A robot's wrist is tilted by a worm drive that must hold its load with the motor off. The bronze wheel is bought; design the worm. Datum: the worm's middle, along its axis.

- Wheel: 36 teeth, module 2.5, 20°, cut for a single-start right-hand worm of 4° lead angle, axes 63 mm apart.
- Bearings: two taper rollers 32004 (20 × 42 × 15), inner faces at ±27 mm.
- Motor: 7.5 N m after 33:1 gears, with a 0.2 N m spring brake ahead of them. A 15 mm shoulder on its shaft ends at −50 mm; the shaft is 12 mm thick from −50 to −30 mm. A 4 mm cross pin at −46 mm sticks out to 9 mm from the axis.
- Thrust: 3.3 kN at peak, both ways.
- Assembly: the worm enters through a 42 mm bore. The wheel is in by then, and leaves only 30.8 mm for whatever has no thread.
- Packed in grease. 20 a year.

The wheel fixes the thread: lead 7.873 mm on a pitch diameter of 35.8 mm. At a 4° lead angle, friction above 0.07 keeps the load from turning the worm back. Grease and jolts can bring it below that, so the motor's brake must hold too: without any friction, 3.3 kN turns the worm with 4.1 N m, and the brake holds 0.2 × 33 = 6.6 N m.

Worm and shaft are one piece of 42CrMo4, turned with the thread cut in the same material. The thread is 40 mm long and 40.8 mm across its tips, so it passes the 42 mm bore.

Next to it are 26 mm collars, from 20 to 27 mm on each side. They carry the thrust into the bearings. They are also thinner than the thread's 29.8 mm root, so the cutter runs out clear. The journals are 20.02 mm for a tight inner ring. The ring at the motor's end can't pass the wheel, so it waits in the housing and the worm is pressed into it, against a sleeve held through the motor's opening.

At the motor end a 12.1 mm bore takes the shaft, and a slot 4.2 mm wide and 6 mm deep takes the whole cross pin, so the motor plugs in. The worm ends at −49 mm, 1 mm short of the shoulder on the motor's shaft. If it ended at −50 mm, it would touch the shoulder, and thrust could reach the motor.

The model, in build123d:

```python
"""Worm."""

import math
from functools import cache
from build123d import *

SEAT = 0.01  # added to a journal's radius under a bearing: 20.02 mm, within m6
LEAD_IN = 0.5
PITCH_Y = -63
WORM_MODULE = 2.5
WORM_TEETH = 36
WORM_ANGLE = 4
WORM_HALF = 20
WORM_LEAD = round(math.pi * WORM_MODULE / math.cos(math.radians(WORM_ANGLE)), 3)
WHEEL_R = WORM_LEAD * WORM_TEETH / (2 * math.pi)
WORM_R = round(-PITCH_Y - WHEEL_R, 1)
UP = (Align.CENTER, Align.CENTER, Align.MIN)


def outline(points):
    """A polygon; a third number rounds that corner."""
    with BuildSketch() as sketch:
        Polygon(*[p[:2] for p in points], align=None)
        for p in points:
            if len(p) > 2:
                fillet(sketch.vertices().sort_by_distance((*p[:2], 0))[0], p[2])
    return sketch.sketch


def oblong(x0, x1, y0, y1, r=0):
    return outline([(x, y, r) if r else (x, y) for x, y in ((x0, y0), (x1, y0), (x1, y1), (x0, y1))])


def slab(sketch, z0, z1, plane=Plane.XY, mode=Mode.ADD):
    extrude(plane.offset(z0) * sketch, z1 - z0, dir=plane.z_dir, mode=mode)


def pocket(sketch, z0, z1, plane=Plane.XY):
    slab(sketch, z0, z1, plane, Mode.SUBTRACT)


def round_bar(d, z0, z1, centre=(0, 0), plane=Plane.XY, mode=Mode.ADD):
    with Locations(plane.location * Pos(*centre, z0)):
        Cylinder(d / 2, z1 - z0, align=UP, mode=mode)


def bore(d, z0, z1, centre=(0, 0), plane=Plane.XY):
    round_bar(d, z0, z1, centre, plane, Mode.SUBTRACT)


def lathe(points, mode=Mode.ADD, place=Location()):
    """Revolves a profile of (radius, z)."""
    revolve(place * (Plane.XZ * outline(points)), Axis.Z.located(place), mode=mode)


def stepped(z, steps, mode=Mode.ADD, edge=LEAD_IN):
    """A shaft or a bore from z upward in steps of (diameter, end), with a lead-in at both ends."""
    points = []
    for d, end in steps:
        points += [(d / 2, z), (d / 2, end)]
        z = end
    lead = -edge if mode == Mode.ADD else edge
    (r0, z0), (r1, z1) = points[0], points[-1]
    lathe([(0, z0), (r0 + lead, z0), (r0, z0 + edge), *points[1:-1], (r1, z1 - edge), (r1 + lead, z1), (0, z1)], mode)


@cache
def make_worm():
    tip, root, slope = WORM_R + WORM_MODULE, WORM_R - 1.2 * WORM_MODULE, math.tan(math.radians(20))
    gap = [(r, s * (WORM_LEAD / 4 + (r - WORM_R) * slope)) for r, s in ((root, -1), (tip + 0.5, -1), (tip + 0.5, 1), (root, 1))]
    turn = Solid.sweep((Plane.XZ * outline(gap)).face(), Edge.make_helix(WORM_LEAD, WORM_LEAD, WORM_R), is_frenet=True)
    with BuildPart() as worm:
        # It ends 1 mm short of the shoulder on the motor's shaft
        stepped(-49, [(20 + 2 * SEAT, -27), (26, -WORM_HALF), (2 * tip, WORM_HALF), (26, 27), (20 + 2 * SEAT, 42)])
        for k in range(-3, 3):
            add(Pos(0, 0, k * WORM_LEAD) * Rot(0, 0, 90) * turn, mode=Mode.SUBTRACT)
        bore(12.1, -49, -27)
        pocket(oblong(-11, 11, -2.1, 2.1), -49, -43)
    return worm.part


result = make_worm()
```
